This arm carries the front left motor of a folding quadcopter. Datum: motor axis at x 0, y 0, x outward along the arm, z from the floor, in mm.

- Motor: 15 mm base on z 41.4, three M1.6 screws on a 9 mm circle, three 1 mm leads leaving at x −7.2. Its 18 mm bell turns from z 44 up.
- Hinge: a 6.2 mm post at (−71, −2.9). The post's foot flares to 6.8 mm. The body bears on the arm at z 36.15 below, on a ring 7.8 mm across, and at z 43.4 above. It folds by 115°, clockwise seen from above. The body stops the neck by its flanks: the one at y 5.7 when open, the one at y −3.8 when folded.
- A sprung plunger, tip radius 1.5, rests 6.7 from the hinge axis at 205° when the arm is open, z 35.4 to 40.4. The arm must push it back 0.5 to leave either stop.
- The leads run inside to the body, past the post.
- A separate cover with a landing leg closes the arm from below, on three 1.4 mm screws.
- Landing: 15 N upward at x 3.7.
- When folded, another rotor lies below z 31.6.
- 100,000 a year.

15 N at 74.7 mm from the hinge gives 1.12 N m, and three wires must run through the same section. The arm is therefore a channel, open below: the wires are laid in from there, and the mould's core comes out the same way. It is ABS.

The beam is 11.4 mm wide and 11.9 high, with 1.1 mm walls. Toward the hinge it steps down to a neck 9.5 wide and 7.1 high, to pass between the body's bearing faces. There the walls thicken to 1.6 mm, and to 2.4 mm on the eye's side. The neck remains the arm's weak place.

The eye is 9.4 mm across with a 6.4 mm bore. Two lobes of 1 mm radius on it, one for each stop, lift the plunger by 0.5 mm.

At the other end a 19.6 mm cup seats the motor. A slot of 1.9 × 3.5 mm in its floor passes the three bare leads abreast. The rim ends at z 43.6, 0.4 mm under the bell.

CAD program (build123d, mm):

```python
"""Front left arm."""

from functools import cache
from math import acos, copysign, cos, degrees, radians, sin, tan
from build123d import *

THIN = 1.1  # walls of the arm
RIB = 1.0
DRAFT = 0.7
FIT = 0.2  # on the diameter, wherever a moulded piece turns or slides in
SIDES = (1, -1)
SMALL_BOSS = 3.0
SMALL_PILOT = 1.1
SMALL_DEPTH = 3.7
SWEEP = 30
CUP_R, BUMPER_R, CUP_BLEND = 9.8, 8.6, 2.5
FRONT = dict(name="front", motor=(85, -78), angle=-SWEEP, hinge=(-71, 2.9), fold=115, half=5.7, neck_side=3.8, step=(-57.5, -52.5), slope=1.2, ramp=(-57, -53.5),
             bottom=32.6, neck_bottom=36.2, neck_top=43.3, top=44.5, cup_top=43.6, bumper=3.6, bumper_top=40,
             eye_r=4.7, post=6.2, walls=(1.6, 2.4), root=(-54, -49.5), screw=(-46, 0.8), wire_v=-3.2, plunger=125, reach=6.7, sill=35.3)
REAR = dict(name="rear", motor=(83, 78), angle=SWEEP, hinge=(-68, 0), fold=-114.8, half=4.2, neck_side=4.2, step=(-54, -58.5), slope=2, ramp=(-52.5, -47),
            bottom=9.6, neck_bottom=13.7, neck_top=20.6, top=22.3, cup_top=20.1, bumper=2.6, bumper_top=17.2,
            eye_r=4.2, post=3.6, walls=(THIN, 2.6), root=(-50, -46.5), screw=(-43.5, 0.4), wire_v=-2.45, plunger=200, reach=5.1, sill=7.3)
CUP_SCREWS = [(-3, 5.4), (-3, -5.4)]
WELL_H = 1.3  # depth of the screw wells in an arm's cover
POST_CONE = 0.3
COLLAR_D, COLLAR_Z, HEEL, WINDOW_U = 6.2, 8.4, 4.6, 2.8  # the sleeve of a rear hinge, the wall that hides its wires, and where their way turns open upward
LEDGES, LEDGE_ANGLES = (-16, -30), (40, -40)  # ribs in an arm on which its cover bears
PLUNGER_W = 5
TIP_R = 1.5
LOBE_R = 1
LIFT = 0.5
BELL_D = 18
BELL_H = 7
BELL_GAP = 0.4
BASE_D, BASE_H, MOUNT_R, MOUNT_ANGLES = 15, 2, 4.5, (60, 180, 300)
MOTOR_H = BELL_H + BELL_GAP + 0.2 + BASE_H


def oblong(x0, x1, y0, y1, r=0):
    return [(x0, y0, r), (x1, y0, r), (x1, y1, r), (x0, y1, r)]


def centred(at, width, length, r=0):
    return oblong(at[0] - width / 2, at[0] + width / 2, at[1] - length / 2, at[1] + length / 2, r)


def polar(r, angle, about=(0, 0)):
    return about[0] + r * cos(radians(angle)), about[1] + r * sin(radians(angle))


def turns(corners):
    """Each corner with its radius and the directions of the sides that arrive and leave."""
    points = [Vector(c[0], c[1]) for c in corners]
    for k, (c, p) in enumerate(zip(corners, points)):
        yield p, c[2] if len(c) > 2 else 0, (p - points[k - 1]).normalized(), (points[(k + 1) % len(points)] - p).normalized()


def inset(corners, by):
    """The outline that runs a distance inside this one."""
    way = copysign(1, sum(a[0] * b[1] - a[1] * b[0] for a, b in zip(corners, [*corners[1:], corners[0]])))
    moved = []
    for p, r, a, b in turns(corners):
        q = p + Vector(-a.Y - b.Y, a.X + b.X) * (way * by / (1 + a.dot(b)))
        moved.append((q.X, q.Y, r and max(r - by * copysign(1, way * a.cross(b).Z), 0.3)))
    return moved


def outline(corners, plane=Plane.XY):
    """The sketch of a polygon with rounded corners."""
    bends = []
    for p, r, a, b in turns(corners):
        half = radians(a.get_angle(b)) / 2
        bends.append((p - a * r * tan(half), p + (b - a).normalized() * r * (1 / cos(half) - 1), p + b * r * tan(half)) if r else (p,))
    edges = []
    for bend, following in zip(bends, [*bends[1:], bends[0]]):
        edges += [Edge.make_three_point_arc(*bend)] if len(bend) == 3 else []
        edges.append(Edge.make_line(bend[-1], following[0]))
    return plane * Face(Wire(edges))


def blend(levels, mode=Mode.ADD, plane=Plane.XY):
    """A ruled loft through (height, corners)."""
    loft([outline(corners, plane.offset(z)) for z, corners in levels], ruled=True, mode=mode)


def pad(corners, start, end, draft=DRAFT, mode=Mode.ADD, plane=Plane.XY):
    """An outline drawn out from one height to another, narrowing by its draft on the way."""
    blend([(start, corners), (end, inset(corners, abs(end - start) * tan(radians(draft))))], mode, plane)


def pocket(corners, start, end, draft=DRAFT, plane=Plane.XY):
    pad(corners, start, end, draft, Mode.SUBTRACT, plane)


def pins(places, d, start, end, draft=DRAFT, mode=Mode.ADD, plane=Plane.XY):
    """Round bosses of diameter d at the start, which narrow by their draft toward the end."""
    radii = [d / 2, d / 2 - abs(end - start) * tan(radians(draft))][:: 1 if end > start else -1]
    with Locations([plane.location * Pos(x, y, (start + end) / 2) for x, y in places]):
        if draft:
            Cone(*radii, abs(end - start), mode=mode)
        else:
            Cylinder(d / 2, abs(end - start), mode=mode)


def holes(places, d, start, end, draft=0, plane=Plane.XY):
    pins(places, d, start, end, draft, Mode.SUBTRACT, plane)


def across(profile, reach=60, mode=Mode.ADD, plane=Plane.YZ):
    """A side profile drawn out to both sides."""
    extrude(outline(profile, plane), reach, both=True, mode=mode)


def between(line, at):
    """The height of a line of straight pieces."""
    (a, low), (b, high) = next(((p, q) for p, q in zip(line, line[1:]) if at <= q[0]), line[-2:])
    return low + (high - low) * (at - a) / (b - a)


def bell_z(arm):
    return arm["cup_top"] + BELL_GAP + BELL_H


def seat_z(arm):
    """The floor of the cup, on which the motor stands."""
    return bell_z(arm) - MOTOR_H


def lobes(arm):
    """The two lobes on an arm's eye, each of which touches the plunger at one stop: one holds the arm open, the other folded."""
    tip, apart = arm["reach"], TIP_R + LOBE_R
    lobe = tip - apart + LIFT
    ahead = copysign(degrees(acos((lobe**2 + tip**2 - apart**2) / (2 * lobe * tip))), arm["fold"])
    opened = arm["plunger"] - arm["angle"]
    return [polar(lobe, angle, arm["hinge"]) for angle in (opened - ahead, opened - arm["fold"] + ahead)]


def spoke(about, angle, start, end, thick):
    """The plan of a rib that points away from a centre."""
    return [polar(aside, angle + 90, polar(r, angle, about)) for r, aside, _ in oblong(start, end, -thick / 2, thick / 2)]


def underside(arm, lift=0):
    """The line (u, z) of an arm's lower edge."""
    (neck_u, beam_u), shift = arm["ramp"], 0.35 * lift
    return [(-90, arm["neck_bottom"] + lift), (neck_u + shift, arm["neck_bottom"] + lift), (beam_u + shift, arm["bottom"] + lift), (20, arm["bottom"] + lift)]


def neck_plan(arm):
    """The root of an arm."""
    (u, v), near, far, r = arm["hinge"], -arm["half"], arm["neck_side"], arm["eye_r"]
    if arm is FRONT:
        return [(u - 7.2, v - 2.4), (u - 7.2, near, 6), (-45, near), (-45, far), (u, far), (u, v - 2.4)]
    return [(u - HEEL, near), (-45, near), (-45, far), (u - r, far, r - 0.05), (u - r, near + THIN), (u - HEEL, near + THIN)]


def beam_plan(arm):
    return [(arm["step"][0], -arm["half"]), (-5, -arm["half"]), (-5, arm["half"]), (arm["step"][1], arm["half"])]


def step_cut(arm, start):
    """All that lies on the hinge's side of the slanting step, or of a line some way beyond it."""
    line = list(zip((-arm["half"], arm["half"]), arm["step"]))
    return [(-90, -9), *[(between(line, v) + start, v) for v in (-9, 9)], (-90, 9)]


def channel_plan(arm, past=0):
    """The inside of an arm, whose walls thicken toward the eye; past carries it out through the opening for the wires."""
    (u, v), (thick, thin), side = arm["hinge"], arm["root"], arm["half"] - THIN
    near, far = arm["walls"][0] - arm["half"], arm["neck_side"] - arm["walls"][1]
    beam = [(-CUP_R - THIN, -side), (-CUP_R - THIN, side), (thin, side), (thick, far)]
    if arm is FRONT:
        heel = u - 7.2 + THIN
        return [*beam, (u + 9, far), (u + 3, v - 3.5), (u - 3, v - 2.4 + past), (heel, v - 2.4 + past), (heel, -side, 6 - THIN - 0.2), (u + 5, near), (thick, near), (thin, -side)]
    return [*beam, (u + 5.5, far), (u + WINDOW_U + 0.5, -0.2), (u + WINDOW_U, near + 1.2), (u + WINDOW_U, near)]


def wire_window():
    """Beside a rear hinge the wires lie on the sleeve's top, in a way that is open upward."""
    u, near, far = REAR["hinge"][0], THIN - REAR["half"], -REAR["post"] / 2 - 0.05
    return [(u - 6, near), (u + WINDOW_U + 0.1, near), (u + WINDOW_U + 0.1, far), (u + 1.3, far), (u + 1.3, -1), (u - 1.3, -1), (u - 1.3, far), (u - 3, far), (u - 6, -0.3)]


@cache
def arm_room(name, wall=THIN):
    arm = FRONT if name == "front" else REAR
    plan = inset(channel_plan(arm, 0.6), wall - THIN)
    with BuildPart() as room:
        pad(plan, arm["bottom"], arm["top"] - wall)
        blend([(arm["neck_top"] - wall, step_cut(arm, 0.2 + 0.7 * wall)), (arm["top"] - wall, step_cut(arm, arm["slope"] + 0.7 * wall))], Mode.SUBTRACT)
        pad(inset(oblong(-14, 0, -arm["half"], arm["half"]), wall), arm["bottom"], seat_z(arm) - wall)
        pins([(0, 0)], 2 * (CUP_R - wall), arm["bottom"], seat_z(arm) - wall)
    return room.part


def cover_screws(arm):
    """Each screw of an arm's cover: its place, and the height on which its head bears."""
    return [(at, arm["bottom"] + WELL_H) for at in (arm["screw"], *CUP_SCREWS)]


def lead_slot():
    return oblong(-8.2, -6.3, -1.75, 1.75, 0.6)


def eye_web():
    """The web that ties a front arm's heel to the top of its eye."""
    u, v = FRONT["hinge"]
    return [(u - 7.1, v - 2.6), (u, v - 2.6), polar(FRONT["eye_r"] - 0.2, 160, (u, v))]


arm = FRONT
side = -1

bottom, seat, eye, bore = arm["bottom"], seat_z(arm), [arm["hinge"]], arm["post"] + FIT
with BuildPart() as part:
    # the beam, which ends toward the hinge in a sloping step
    pad(beam_plan(arm), bottom, arm["top"])
    chamfer(part.edges().filter_by(lambda e: abs(e.center().Z - arm["top"]) < 0.01 and e.length > 30), 0.35)
    blend([(arm["neck_top"], step_cut(arm, 0.2)), (arm["top"], step_cut(arm, arm["slope"]))], Mode.SUBTRACT)
    pins([(0, 0)], 2 * CUP_R, bottom, arm["cup_top"])
    fillet(part.edges().filter_by(lambda e: e.length > 9 and -CUP_R < e.center().X < -7 and abs(e.center().Z - (bottom + arm["cup_top"]) / 2) < 1 and abs(e.center().Y) > 3), CUP_BLEND)
    pad(neck_plan(arm), bottom, arm["neck_top"])
    holes([(0, 0)], BELL_D + 1.2, arm["cup_top"], arm["top"] + 1, -20)
    # bumper, with the notch for a blade guard
    pins([(arm["bumper"], 0)], 2 * BUMPER_R, bottom, arm["bumper_top"])
    pocket(oblong(CUP_R + 0.6, CUP_R + 4, -1.8, 1.8), arm["bumper_top"] - 1.6, arm["bumper_top"])
    add(arm_room(arm["name"]), mode=Mode.SUBTRACT)
    # motor seat
    holes([(0, 0)], BASE_D + 0.3, seat, arm["cup_top"], -5)
    holes([polar(MOUNT_R, a) for a in MOUNT_ANGLES], 1.8, seat - THIN, seat)
    holes([(0, 0)], 4, seat - THIN, seat)
    pocket(lead_slot(), seat - THIN, arm["cup_top"], 0)
    # ledges and bosses for the cover
    ledge = bottom + THIN + 0.05
    for u in LEDGES:
        for way in SIDES:
            pad(centred((u, way * (arm["half"] - 1.45)), RIB, 1.6), ledge, arm["top"] - THIN / 2, -0.5)
    pad(centred((arm["hinge"][0] + 11, arm["neck_side"] - arm["walls"][1] - 0.3), RIB, 1.6), arm["neck_bottom"] + THIN + 0.05, arm["neck_top"] - THIN / 2, -0.5)
    for angle in LEDGE_ANGLES:
        pad(spoke((0, 0), angle, CUP_R - 2.5, CUP_R - 0.7, RIB), ledge, seat - THIN / 2, -0.5)
    for (at, head), roof in zip(cover_screws(arm), (arm["top"], seat, seat)):
        pins([at], SMALL_BOSS, head + RIB, roof - THIN, -DRAFT)
        holes([at], SMALL_PILOT, head + RIB, head + RIB + SMALL_DEPTH)
    across([*underside(arm)[:3], (arm["ramp"][1], 0), (-90, 0)], mode=Mode.SUBTRACT, plane=Plane.XZ)
    # the eye or sleeve of the hinge, with the detent's lobes
    if arm is FRONT:
        pins(eye, 2 * arm["eye_r"], arm["neck_bottom"], arm["neck_top"], 0.5)
        pad(eye_web(), arm["neck_top"] - THIN, arm["neck_top"])
        pins(lobes(arm), 2 * LOBE_R, arm["neck_bottom"], arm["sill"] + PLUNGER_W, 0.5)
        holes(eye, bore, arm["neck_bottom"], arm["neck_top"], 0.5)
        holes(eye, bore + 2 * POST_CONE, arm["neck_bottom"], arm["neck_bottom"] + 1.2 * POST_CONE, 45)
    else:
        pins(eye, COLLAR_D, arm["neck_bottom"], COLLAR_Z, 0.5)
        pins(lobes(arm), 2 * LOBE_R, arm["neck_bottom"], COLLAR_Z, 0.5)
        pocket(wire_window(), arm["neck_bottom"] + THIN, arm["neck_top"], -DRAFT)
        holes(eye, bore, arm["neck_top"], COLLAR_Z, 0.5)
        holes(eye, bore + 2 * POST_CONE, arm["neck_top"], arm["neck_top"] - 1.2 * POST_CONE, 45)
    if side < 0:
        mirror(about=Plane.XZ, mode=Mode.REPLACE)

result = part.part
```
